- Closes the right end of a grill's curved lid and stiffens it.
- Datum: the lid's lower edge, its front face and this end's outer face.
- The lid's sheet wraps round the part. Inside, it is 438.4 mm from front to back; its roof, of 639 mm radius, peaks at 226 mm, 330 mm from the front, and curves down to a front about 123 mm high.
- Trim strip: it lies on the outer face for 19 mm from the front; two 3 mm rivets, 12 mm from the front, at heights of 56.5 and 82.5 mm.
- Warming-rack pivot: a weld nut with a 6.9 mm pilot, 340 mm from the front at a height of 81.5 mm; 20 N.
- The shut lid rests on a bumper 7.5 mm inside the outer face, near the front.
- A screw head on the rack swings past the lower edge, 10.3 mm inside the outer face and about 200 mm from the front.
- 260 °C, smoke and rain. 30,000 a year.

A flat plate would buzz and warp with heat, and would need a separate angle for its joint. I draw a shallow pan from 0.8 mm DC01. Its rim turns inward under the lid's sheet and takes the spot welds.

The rim is 14 mm deep at the top and narrows to 9 mm at the foot. The foot still lands on the middle of the bumper, and passes the rack's screw head by 1.3 mm. That is little for a swinging wire rack, so a notch there, 49 mm long at its mouth, narrows the foot to 5 mm, which leaves 5.3 mm.

A panel sunk 1.5 mm stiffens the face. It begins 21 mm from the edge, so the trim strip and its rivets lie on the flat border. The pivot's 7 mm hole is in the panel.

The part is blanked, drawn and embossed, then trimmed and pierced. The lower corners have a radius of 6 mm for the draw. Heat-resistant paint follows after welding.

The part in CadQuery (millimetres):

```python
"""Right lid end, seen from the right.

x runs to the rear, from 220 mm behind the lid's front face; y runs up, from 229.5 mm below
the lid's lower edge; z runs outward, from this end's outer face.
"""

from math import radians, sin, cos, tan
import cadquery as cq

THIN = 0.8
PRESS_R = 1.6
SINK = 1.5
NUT_HOLE = 7
RIVET_HOLE = 3.3
D = 440
H = 228
BOX_Z = 575
LID_GAP = 1.5
LID_H, CROWN_Y, CROWN_R, BROW_R, BACK_R, KNEE_R = 227, 110, 640, 290, 35, 12
CROWN_BACK, CROWN_SWEEP, BROW_SWEEP, ROLL_FLAT = 6.5, 22, 19.5, 2
END_FLANGE, END_FOOT, END_BORDER = 14, 9, 22
BAND_Y = 299
BAND_RIVETS = [(D / 2 - 12, BAND_Y + y) for y in (-13, 13)]
RACK_REAR = (120, 886)
PASS_Y = -18
PASS_W = 50
PASS_FOOT = 5


def polar(center, r, angle):
    return (center[0] + r * cos(radians(angle)), center[1] + r * sin(radians(angle)))


def lid_outline(inset, foot, foot_r):
    """The lid seen from the right, above its lower edge."""
    crown_r, brow_r = CROWN_R - inset, BROW_R - inset
    a0 = 90 - CROWN_BACK
    a1 = 90 + CROWN_SWEEP
    a2 = a1 + BROW_SWEEP
    crown = (CROWN_Y, LID_H - CROWN_R)
    crown_start, crown_end = polar(crown, crown_r, a0), polar(crown, crown_r, a1)
    flat_end = polar(crown_end, ROLL_FLAT, a1 + 90)
    brow = polar(flat_end, brow_r, a1 + 180)
    back = polar(crown_start, 60, a0 - 90)
    wire = (
        cq.Workplane("XY")
        .moveTo(*back)
        .lineTo(*crown_start)
        .threePointArc(polar(crown, crown_r, (a0 + a1) / 2), crown_end)
        .lineTo(*flat_end)
        .threePointArc(polar(brow, brow_r, (a1 + a2) / 2), polar(brow, brow_r, a2))
        .polarLine(60, a2 + 90)
        .vLineTo(foot)
        .hLineTo(back[0])
        .close()
        .val()
    )
    return (
        cq.Sketch()
        .face(wire)
        .rect(D - 2 * inset, 3 * LID_H, mode="i")
        .vertices(">X and (not <Y)")
        .fillet(max(BACK_R - inset, 8))
        .reset()
        .vertices("<X and (not <Y)")
        .fillet(max(KNEE_R - inset, 8))
        .reset()
        .vertices("<Y")
        .fillet(foot_r)
        .reset()
    )


def lid_end_form(skin):
    """The solid form of a shallow pan, skin under its outside: its face on z = 0 with a sunk panel, its rim turned down."""
    form = (
        cq.Workplane("XY", origin=(0, 0, -skin))
        .placeSketch(lid_outline(THIN + skin, skin, 6 - skin))
        .extrude(-END_FLANGE)
        .faces(">Z")
        .edges()
        .fillet(PRESS_R + THIN - skin)
    )
    panel = lid_outline(END_BORDER, END_BORDER, 12).wires().val()
    grow = skin * tan(radians(15))
    rim = panel.offset2D(grow)[0] if skin else panel
    floor = panel.offset2D(grow - SINK * tan(radians(60)))[0]
    sunk = cq.Solid.makeLoft(
        [
            rim.moved(cq.Location((0, 0, -skin))),
            floor.moved(cq.Location((0, 0, -skin - SINK))),
        ],
        True,
    )
    return form.cut(cq.Workplane(obj=sunk)).translate((0, H + LID_GAP, 0))


def rack_pass():
    height = END_FOOT + 0.5 - PASS_FOOT
    notch = cq.Sketch().trapezoid(PASS_W, height, 35).vertices(">Y").fillet(8).reset()
    return (
        cq.Workplane("XZ", origin=(PASS_Y, H + LID_GAP, -PASS_FOOT - height / 2))
        .placeSketch(notch)
        .extrude(2 * THIN, both=True)
    )


end = lid_end_form(0).cut(lid_end_form(THIN))

# the rim's lower edge leans from END_FOOT at the foot to END_FLANGE at the crown
below = (
    cq.Workplane(
        cq.Plane(
            origin=(0, H + LID_GAP, -END_FOOT),
            xDir=(1, 0, 0),
            normal=(0, END_FLANGE - END_FOOT, LID_H),
        )
    )
    .rect(3 * D, 3 * D)
    .extrude(-4 * END_FLANGE)
)
end = end.cut(below).cut(rack_pass())

rivets = (
    cq.Workplane("XY")
    .pushPoints([(-x, y) for x, y in BAND_RIVETS])
    .circle(RIVET_HOLE / 2)
    .extrude(4, both=True)
)
nut = (
    cq.Workplane("XY")
    .center(RACK_REAR[0], RACK_REAR[1] - BOX_Z)
    .circle(NUT_HOLE / 2)
    .extrude(4, both=True)
)

result = end.cut(rivets).cut(nut)
```
